This piece joins a robot's roll reducer to its forearm tube and runs in an extra bearing between them. Distances count from the reducer's output face, which has a 50 mm recess, 3.5 deep, and eight M5 threads on a 70 mm circle. A spacer (bore 50.1) fills 0 to 3 mm; a preloaded crossed-roller bearing, bore 80, fills 3 to 19, and its inner ring must be clamped against the spacer. A 90 mm lip seal sits at 21 to 29, in a fixed ring with a zero notch 3 mm wide, cut to a radius of 69. The tube seats at 41 mm: spigot 85.92 x 2.5, eight M6 on 109, a 5 mm dowel at radius 54.5, midway between two of them and, seen from the tube, 157.5° clockwise from the notch. A cable tube of 26.9 mm has a 48 mm flange, seated at 12 mm with three M4 on 38. Tilt reaches 360 N m, torque 127 N m. 300 a year.

A bearing seat, a seal track and threads in one piece call for steel. C45 is turned, with pilot, seat, shoulder and the 27 mm bore in one chucking so that they run true to each other. The 50 mm bore and the 86 mm recess for the tube's spigot open the other way; they are turned in a second chucking, with the piece trued by its seat. The seal track is induction-hardened to at least 45 HRC before the finishing cuts and then plunge-ground, because a lip wears soft steel and a turned lead can pump grease past it. The bolt circles are drilled from the flange.

A 49.96 mm pilot centres it in the reducer. The journal is 79.98 mm, a sliding fit, because a press fit would add to the bearing's preload. Behind it a 90 mm shoulder bears on the inner ring and carries the seal. The step in front stays 0.5 mm off the spacer, so the eight M5 screws clamp the ring against it. Their heads seat 11 mm below the flange's face.

The flange is 141 mm across and 10 thick, tapped right through for M6. At 360 N m the hardest-loaded screw sees 4 × 360 / (8 × 0.109) = 1,650 N. Its rim has the matching notch. The bore opens from 27 to 50 mm, to seat the cable tube's flange.

The part in build123d (millimetres):

```python
"""Adapter. z counts from the robot's elbow axis toward the forearm tube; the reducer's output face, the brief's datum, is at z = 213. J4 is the roll axis, and the nose ring is the fixed ring that holds the seal."""

import math
from typing import NamedTuple
from build123d import *

PITCH = {3: 0.5, 4: 0.7, 5: 0.8, 6: 1, 8: 1.25, 10: 1.5, 12: 1.75}
CLEARANCE = {3: 3.4, 4: 4.5, 5: 5.5, 6: 6.6, 8: 9, 10: 11, 12: 13.5}
COUNTERBORE = {3: 6.5, 4: 8, 5: 10, 6: 11, 8: 15, 10: 18, 12: 20}
DRILL_POINT = 140
LEAD_IN = 0.6  # at bores, pilots and shaft ends
PLAY = 0.04
TIGHT = 0.03  # the seat of a key or a pressed pin is this much under it
DOWEL_SLOT = (2, 0.02, 1)  # a slot is so much longer, wider and deeper than the dowel's end that it takes
Z = Vector(0, 0, 1)


class Bolts(NamedTuple):
    """A set of screws: their places on the joint face, the way to their heads, thread, clamped thickness, length, what lies under the heads, and the pitch if it is fine."""
    at: list
    way: Vector
    d: int
    grip: float
    length: float
    kind: str = "ISO4762"
    washer: float = 0
    fine: float = 0

    def on(self, place):
        return self._replace(at=[moved(place, p) for p in self.at], way=turned_by(place, self.way))

    @property
    def pitch(self):
        return self.fine or PITCH[self.d]

    @property
    def thread_depth(self):
        return math.ceil(self.length - self.grip - self.washer + 2 * self.pitch)

    @property
    def drill_depth(self):
        return self.thread_depth + math.ceil(2.5 * self.pitch)

    @property
    def seats(self):
        return [standing(Vector(p) + self.way * (self.grip + self.washer), self.way) for p in self.at]


class Dowel(NamedTuple):
    """A dowel pin, half on each side of a joint face; it is pressed into the piece that "way" points out of."""
    at: tuple
    way: Vector
    d: float
    length: int

    def on(self, place):
        return self._replace(at=moved(place, self.at), way=turned_by(place, self.way))

    @property
    def mate(self):
        return self._replace(way=-self.way)

    @property
    def undersize(self):
        return self._replace(d=self.d - TIGHT)

    @property
    def depth(self):
        return self.length / 2 + 3

    @property
    def slot_depth(self):
        return self.length / 2 + DOWEL_SLOT[2]

    @property
    def seat(self):
        return standing(Vector(self.at) - self.way * self.length / 2, self.way)


class Mark(NamedTuple):
    """A zero notch in a rim: a frame on the face whose x points at it, the radius of its floor and its length. At zero a gauge blade drops into the notches on both sides of the joint."""
    place: Location
    radius: float
    long: float = 4


def moved(place, point):
    return (place * Pos(Vector(point))).position


def turned_by(place, way):
    return moved(place, way) - place.position


def standing(point, way):
    return Plane(origin=point, z_dir=way).location


def polar(r, angle, z=0):
    return Vector(r * math.cos(math.radians(angle)), r * math.sin(math.radians(angle)), z)


def circle_of(count, diameter, z, start=0):
    return [polar(diameter / 2, start + 360 * k / count, z) for k in range(count)]


MARK_WIDE = 3
MARK_RUN = 12
NOSE_END = 236
J4_OUTPUT = 86
J4_FACE = 213
J4_BEARING, J4_BEARING_AT, J4_SEAL = (80, 120, 16), 216, (90, 110, 8)  # RB8016
J4_JOURNAL = J4_BEARING[0] - 0.02  # g6: the bearing comes preloaded and takes no press fit
CLAMP_GAP = 0.5  # the nose ring's flange stands clear of the housing, and the adapter's step of the spacer, so that their screws clamp the bearing's rings
NOSE_RING_FROM = NOSE_END + CLAMP_GAP
NOSE_RING_END = 242
ADAPTER_FLANGE, ADAPTER_FROM, ADAPTER_END, ADAPTER_PILOT = 141, 244, 254, 50
J4_BOLTS = Bolts(circle_of(8, 70, J4_FACE, 22.5), Z, 5, 30, 40)
GUIDE = 27
GUIDE_SEAT = 225
GUIDE_BOLTS = Bolts(circle_of(3, 38, GUIDE_SEAT), Z, 4, 4, 10)
TUBE_BORE = 50
TUBE_BOLTS = Bolts(circle_of(8, 109, ADAPTER_END), Z, 6, 5.5, 14)
ADAPTER_DOWEL = Dowel(polar(54.5, 22.5, ADAPTER_END), Z, 5, 8)
J4_MARKS = [Mark(Pos(0, 0, end) * Rot(0, 0, 180), ADAPTER_FLANGE / 2 - 1.5, end - start) for start, end in ((NOSE_RING_FROM, NOSE_RING_END), (ADAPTER_FROM, ADAPTER_END))]  # nose ring, adapter


def outline(points):
    """A polygon; a third number rounds that corner."""
    with BuildSketch() as sketch:
        flat = [p[:2] for p in points]
        clockwise = sum((b[0] - a[0]) * (b[1] + a[1]) for a, b in zip(flat, flat[1:] + flat[:1])) > 0
        Polygon(*(flat[::-1] if clockwise else flat), align=None)
        for x, y, radius in (p for p in points if len(p) > 2):
            fillet(sketch.vertices().sort_by_distance((x, y, 0))[0], radius)
    return sketch.sketch


def slot(size, at=(0, 0), angle=0):
    with BuildSketch() as sketch, Locations(at):
        SlotOverall(*size, rotation=angle)
    return sketch.sketch


def broken(points, size=LEAD_IN, beyond=0):
    """A turned profile, counter-clockwise in (r, z), with its outside corners chamfered beyond a radius."""
    out = []
    for a, b, c in zip(points[-1:] + points[:-1], points, points[1:] + points[:1]):
        u, v = Vector(*b) - Vector(*a), Vector(*c) - Vector(*b)
        if b[0] > beyond and min(u.length, v.length) > 0.7 and u.cross(v).Z > 0.99 * u.length * v.length:
            cut = min(size, round(min(u.length, v.length) / 3, 1))
            out += [tuple(Vector(*b) - u.normalized() * cut)[:2], tuple(Vector(*b) + v.normalized() * cut)[:2]]
        else:
            out.append(b)
    return out


def stepped(start, outside, inside=()):
    """A turned profile from z = start: outside and inside are (diameter, the z that it runs to)."""
    def side(steps):
        return [(d / 2, z) for (d, end), begin in zip(steps, [start] + [s[1] for s in steps]) for z in (begin, end)]
    points = side(outside) + side(inside or [(0, outside[-1][1])])[::-1]
    return [p for k, p in enumerate(points) if p[0] or points[k - 1][0] or points[(k + 1) % len(points)][0]]


def spin(profile, place=Location(), mode=Mode.ADD):
    """Revolves an (r, z) profile about the z axis of a frame."""
    revolve((place * Plane.XZ.location * outline(profile)).faces(), Axis.Z.located(place), mode=mode)


def draw(sketch, start, end, place=Location(), draft=0, mode=Mode.ADD):
    """Extrudes a sketch along the z axis of a frame; with draft it narrows toward its end."""
    faces = [face if end > start else -face for face in (place * Pos(0, 0, start) * sketch).faces()]
    extrude(Sketch(faces), abs(end - start), taper=draft, mode=mode)


def cut(sketch, start, end, place=Location(), draft=0):
    draw(sketch, start, end, place, draft, Mode.SUBTRACT)


def hole_tool(profile):
    with BuildPart(mode=Mode.PRIVATE) as tool:
        spin(profile)
    return tool.part


def holes(places, profile):
    tool = hole_tool(profile)
    with Locations(*places):
        add(tool, mode=Mode.SUBTRACT)


def point_of(d):
    return d / 2 / math.tan(math.radians(DRILL_POINT / 2))


def tapped(bolts, through=0):
    """The threads for a set of screws: blind, or through a wall of that thickness."""
    r, core = bolts.d / 2, bolts.d - bolts.pitch
    floor = [(r, -bolts.thread_depth), (core / 2, -bolts.thread_depth), (core / 2, -bolts.drill_depth), (0, -bolts.drill_depth - point_of(core))]
    holes([standing(p, bolts.way) for p in bolts.at], [(0, 1), (r, 1), *([(r, -through), (0, -through)] if through else floor)])


def cleared(bolts, sunk=0):
    """The clearance holes for a set of screws, with countersinks, or counterbores of that depth."""
    r, top = CLEARANCE[bolts.d] / 2, bolts.grip
    if bolts.kind == "ISO10642":
        head = [(r, top - (1.125 * bolts.d - r)), (1.125 * bolts.d, top), (0, top)]
    elif sunk:
        head = [(r, top), (COUNTERBORE[bolts.d] / 2, top), (COUNTERBORE[bolts.d] / 2, top + sunk), (0, top + sunk)]
    else:
        head = [(r, top), (0, top)]
    holes([standing(p, bolts.way) for p in bolts.at], [(0, 0), (r, 0), *head])


def reamed(dowel):
    r, core = dowel.d / 2, (round(dowel.d) - 0.2) / 2
    holes([standing(dowel.at, dowel.way)], [(0, 0), (r, 0), (r, -dowel.depth + 1), (core, -dowel.depth + 1), (core, -dowel.depth), (0, -dowel.depth - point_of(2 * core))])


def marked(mark):
    cut(slot((MARK_RUN, MARK_WIDE), (mark.radius + MARK_RUN / 2, 0)), 0, -mark.long, mark.place)


ADAPTER = broken(stepped(J4_FACE - 3, [(ADAPTER_PILOT - PLAY, J4_BEARING_AT + CLAMP_GAP), (J4_JOURNAL, J4_BEARING_AT + J4_BEARING[2]), (J4_SEAL[0], ADAPTER_FROM), (ADAPTER_FLANGE, ADAPTER_END)],
                         [(GUIDE, GUIDE_SEAT), (TUBE_BORE, ADAPTER_END - 3), (J4_OUTPUT, ADAPTER_END)]))

with BuildPart() as adapter:
    spin(ADAPTER)
    cleared(J4_BOLTS, sunk=ADAPTER_END - J4_FACE - J4_BOLTS.grip)
    tapped(TUBE_BOLTS, through=ADAPTER_END - ADAPTER_FROM)
    tapped(GUIDE_BOLTS)
    reamed(ADAPTER_DOWEL)
    marked(J4_MARKS[1])

result = adapter.part
```
